A palm-sized, ball-shaped robot of 2.8 N runs on two treads over tile, wood and rugs, and this is the tread. It runs on two wheels of 11 mm rim radius and 9 mm width, 28 mm apart, with axles 13 mm above the floor. Each rim has a 2 mm ridge round its middle and, on both sides of it, 16 slots 1.35 mm deep, 2.05 mm wide at the rim and 1.4 mm at the floor. The centres are fixed and nothing else tightens the tread. The drive wheel pulls with 2.3 N at most, at 0.6 m/s. Someone leaning on the robot puts 25 N on the tread under each wheel. A robot lying on its side must roll back over the tread's outer edge; its outline there is a 47.5 mm radius about a point 41.7 mm above the floor and 21.5 mm from the tread's middle plane, toward the robot's middle. The yearly need is 300,000.

Grip on tile and enough stretch to do without a tensioner lead to silicone. I mould the loop 52.4 mm long, 1.6 mm short of its fitted length. On the wheels it stretches 3.2 mm in 128, or 2.5%, which keeps it tight.

The axle height leaves 2 mm for thickness. Pull goes through teeth, not friction: two rows of 28, each 1.25 mm high. They run 0.1 mm clear of the wheels' ridge, which keeps the tread from walking off sideways.

The flat running face is 5.2 mm wide. From there the shoulders fall 1.4 mm to each edge, close to the ball's outline, so that a tipped robot rolls over them. Both edges are alike, and the belt fits either way round, but only one way do the paw prints' toes point forward on the floor.

It is pressed in a mould that parts on the belt's middle plane. The teeth and the 0.3 mm deep paw prints strip off because the rubber gives.

CAD program (build123d, mm):

```python
"""Belt. The origin is the middle of the loop, 13 mm above the floor; Y is up, -X is forward and Z runs across the belt."""

import math
from build123d import *

TREAD_R = 13
AXLE_Y = 14
BELT_W = 9
BELT_T = 2
RIM_R = TREAD_R - BELT_T
CROWN_W, CROWN_DROP = 5.2, 1.4  # the belt's shoulders follow the ball, so that the robot rolls back over them
PAWS, PAW_DEPTH = 14, 0.3
LUGS = 28
LUG_H = 1.25
RIDGE_W = 2
RIDGE_PLAY = 0.1
BELT_GRIP = 0.8  # the belt is drawn as moulded, with its true section and each end this much short of its wheel; fitted, it is stretched 2.5%
BELT_Y = AXLE_Y - BELT_GRIP
PITCH_R = TREAD_R - BELT_T / 2


def lug_outline(grow=0, sunk=0):
    """A belt tooth on the rim at angle 0."""
    foot, tip, low = 0.85 + grow, 0.55 + grow, RIM_R - LUG_H - sunk
    return Face(Wire.make_polygon([(RIM_R + 0.3, foot + 0.1), (low, tip), (low, -tip), (RIM_R + 0.3, -foot - 0.1)]))


def round_the_belt(run, radius):
    """The place at a length of run from the middle of the bottom run, going forward; X points outward."""
    straight, turn = 2 * BELT_Y, math.pi * radius
    half, run = divmod(run + BELT_Y, straight + turn)
    on_half = Pos(BELT_Y - run, 0) * Rot(0, 0, -90) if run <= straight else Pos(-BELT_Y, 0) * Rot(0, 0, -90 - math.degrees((run - straight) / radius))
    return Rot(0, 0, 180 * half) * on_half


with BuildPart() as belt:
    with BuildSketch():
        SlotCenterToCenter(2 * BELT_Y, 2 * TREAD_R)
    extrude(amount=CROWN_W / 2, both=True)
    shoulder = (BELT_W - CROWN_W) / 2
    for face in belt.faces().filter_by(Plane.XY):
        extrude(face, amount=shoulder, taper=math.degrees(math.atan(CROWN_DROP / shoulder)))
    with BuildSketch():
        SlotCenterToCenter(2 * BELT_Y, 2 * RIM_R)
    extrude(amount=BELT_W, both=True, mode=Mode.SUBTRACT)
    # Two rows of teeth, evenly pitched on the belt's middle line
    pitch = (4 * BELT_Y + 2 * math.pi * PITCH_R) / LUGS
    for s in (1, -1):
        with BuildSketch(Plane.XY.offset(s * (RIDGE_W / 2 + RIDGE_PLAY))):
            with Locations([round_the_belt(k * pitch, PITCH_R) for k in range(LUGS)]):
                add(lug_outline())
        extrude(amount=BELT_W / 2 - RIDGE_W / 2 - RIDGE_PLAY - 0.4, dir=(0, 0, s))
    # Paw prints, toes forward on the floor
    with BuildSketch(mode=Mode.PRIVATE) as paw:
        Polygon((-2.5, -1.5), (0.5, -0.55), (0.5, 0.55), (-2.5, 1.5), align=None)
        fillet(paw.vertices(), 0.5)
        for s in (1, -1):
            with Locations(Pos(2.1, s * 0.8) * Rot(0, 0, s * 8), Pos(0.4, s * 1.85) * Rot(0, 0, s * 15)):
                SlotOverall(1.7, 0.9)
    with BuildPart(mode=Mode.SUBTRACT):
        pitch = (4 * BELT_Y + 2 * math.pi * TREAD_R) / PAWS
        for k in range(PAWS):
            with BuildSketch(round_the_belt(k * pitch, TREAD_R) * Plane((TREAD_R + 0.2, 0, 0), x_dir=(0, -1, 0), z_dir=(-1, 0, 0)).location):
                add(paw.sketch)
        extrude(amount=1.2)
        with BuildSketch():
            SlotCenterToCenter(2 * BELT_Y, 2 * (TREAD_R - PAW_DEPTH))
        extrude(amount=BELT_W, both=True, mode=Mode.SUBTRACT)

result = belt.part
```
